When a damper's rod moves in, the oil it displaces needs somewhere to go. This ring-shaped piston gives way to it against a spring, and its pressure later helps the knee to straighten.
- It slides between a ground sleeve of 25.95 mm and a coaxial bore of 36 mm.
- Oil lies above it at 8 to 15 bar; vented air and the spring lie below.
- The spring is 27 mm inside and 35 mm outside, and pushes with 470 N at rest and 720 N at the bottom of the travel.
- From its rest position it moves 7.1 mm down and must be free to rise 2.2 mm. At rest, the spring's top is 8 mm below the fixed stop.
- It must follow every step with little drag, at −10 to 50 °C.
- 800 a year.

The height follows from the travel: 8 mm less 2.2 mm of rise leaves 5.8 mm, and the ring is 5.5 mm tall. That is enough for one O-ring groove outside and one inside at the same level, each 2 mm wide with 1.75 mm of land on both sides.

Drag matters more than tightness at 15 bar, so the grooves are cut 1.3 mm deep for a 1.5 mm cord. This squeezes the rings by only about 0.2 mm. Between the two groove roots 2.4 mm of metal remains.

The ring has 0.05 mm of play on the outer diameter and 0.1 mm on the inner one. The bore guides it and the sleeve does not bind it. It is turned from 7075-T6, which is light, so it follows the oil quickly. The upper edges are chamfered by 0.4 mm.

The part in CadQuery (millimetres):

```python
"""Accumulator piston. Its O-rings are squeezed lightly, so that it follows the rod."""

import cadquery as cq

SEAL_PLAY = 0.05  # off the diameter of a land that carries an O-ring
EDGE = 0.4  # lead-in at bores and shaft ends
GROOVE = 2
SLEEVE_D = 26
ACCUMULATOR_D = 36
ACCUMULATOR_H = 5.5
ACCUMULATOR_GROOVE = 1.3


def round_bar(d, z0, z1):
    return cq.Workplane("XY", origin=(0, 0, z0)).circle(d / 2).extrude(z1 - z0)


def groove(root, outside, z0, z1):
    """A groove in a shaft, down to the diameter root."""
    return cq.Workplane("XY", origin=(0, 0, z0)).circle(outside / 2 + 1).circle(root / 2).extrude(z1 - z0)


seal = (ACCUMULATOR_H - GROOVE) / 2
piston = (
    cq.Workplane("XY")
    .circle((ACCUMULATOR_D - SEAL_PLAY) / 2)
    .circle((SLEEVE_D + SEAL_PLAY) / 2)
    .extrude(ACCUMULATOR_H)
    .faces(">Z")
    .edges()
    .chamfer(EDGE)
    .cut(groove(ACCUMULATOR_D - 2 * ACCUMULATOR_GROOVE, ACCUMULATOR_D, seal, seal + GROOVE))
    .cut(round_bar(SLEEVE_D + 2 * ACCUMULATOR_GROOVE, seal, seal + GROOVE))
)

result = piston
```
